Between the two side cases of a cleanroom air shower, 790 mm apart and 1,500 mm long, a flat duct 100 mm high carries 0.159 m³/s of filtered air at up to 375 Pa from the left case to the right, and its open-topped lower part also closes the cabin's front and back above the doors; we build 250 a year. Measured from the middle of its underside, with y running from entry to exit, ports of 240 × 55 mm are centred 46 mm up, at y = 495, 135 and -135 on the left and -495, -135 and 135 on the right, and M6 bolts come from inside the cases at the same height, at y = 635, 355, -400 and -620 on the left and with opposite signs on the right. Five cross ribs tie its floor to a removable lid, and a ceiling hangs from eight M4 points at x = ±350 and y = ±210 and ±620.

This is duct, fascia and ceiling support in one, so I make it a single tray: 1 mm DC01, laser cut, with four walls folded up 100 mm. The end walls are the fascias over the doors. The folds stop 0.2 mm short of each other at the corners, where silicone seals them after coating. Powder goes on while the tray is open and its inside can be reached.

Before cut-outs the sheet measures 1.64 m², or 12.9 kg. Sheet of 2 mm would double that, while the walls and the ribs already stiffen the floor.

Each side has three ports of 240 × 55 mm with 5 mm corners, and the air passes them at 0.159 / (3 × 0.0132) = 4 m/s.

The eight side holes are 8.7 mm, for M6 clinch nuts. The bolts can then be tightened from the side cases, with nobody holding a nut in the closed duct. Eight 7.1 mm holes in the floor take the ceiling's standoffs.

The model, in CadQuery:

```python
"""Top pan. The cross duct; its ends are the fascias over the doors."""

import cadquery as cq

DEPTH = 1500
HEIGHT = 2100
AISLE = 790
LINTEL = 2000
T = 1.0
PLAY = 0.2  # between sheet edges that meet; sealed with silicone
PORTS, PORT_SIZE, PORT_Z = (-495, -135, 135), (240, 55), (LINTEL + HEIGHT) / 2 - 4
WINDOW_R = 5
TOP_BOLTS = (-635, -355, 400, 620)
CEILING_SCREWS = [(x, y) for x in (-350, 350) for y in (-620, -210, 210, 620)]
CLINCH_HOLE = {4: 5.4, 5: 6.4, 6: 8.7}
STANDOFF_HOLE = {3: 4.2, 4: 7.1}


def flange(x, length, height, t=T, ears=0):
    """A flange folded up from a plate on z = 0, with its outer face at x; ears close the corners."""
    body = (
        cq.Workplane("XZ")
        .moveTo(x - 3 * t, 0)
        .lineTo(x - 2 * t, 0)
        .tangentArcPoint((x, 2 * t), relative=False)
        .lineTo(x, height)
        .lineTo(x - t, height)
        .lineTo(x - t, 2 * t)
        .tangentArcPoint((x - 2 * t, t), relative=False)
        .lineTo(x - 3 * t, t)
        .close()
        .extrude(length / 2, both=True)
    )
    if ears:
        wall = cq.Workplane(origin=(x - t / 2, 0, 2 * t)).box(
            t, length + 2 * ears, height - 2 * t, centered=(True, True, False)
        )
        body = body.union(wall)
    return body


def tray(length, width, height, t=T):
    """A plate about the origin with four flanges folded up."""
    bend = 2 * t
    body = cq.Workplane().box(length - 2 * bend, width - 2 * bend, t, centered=(True, True, False))
    side = flange(length / 2, width - 2 * bend, height, t, t - PLAY)
    end = flange(width / 2, length - 2 * bend, height, t, t - PLAY)
    for piece, angle in ((side, 0), (end, 90), (side, 180), (end, 270)):
        body = body.union(piece.rotate((0, 0, 0), (0, 0, 1), angle))
    return body


result = tray(AISLE, DEPTH, HEIGHT - LINTEL)

for s in (-1, 1):
    wall = cq.Workplane("YZ", origin=(s * AISLE / 2, 0, PORT_Z - LINTEL))
    windows = (
        wall.pushPoints([(s * v, 0) for v in PORTS])
        .rect(*PORT_SIZE)
        .extrude(3, both=True)
        .edges("|X")
        .fillet(WINDOW_R)
    )
    bolts = (
        cq.Workplane("YZ", origin=(s * AISLE / 2, 0, PORT_Z - LINTEL))
        .pushPoints([(s * v, 0) for v in TOP_BOLTS])
        .circle(CLINCH_HOLE[6] / 2)
        .extrude(5, both=True)
    )
    result = result.cut(windows).cut(bolts)

screws = cq.Workplane().pushPoints(CEILING_SCREWS).circle(STANDOFF_HOLE[4] / 2).extrude(5, both=True)
result = result.cut(screws)
```
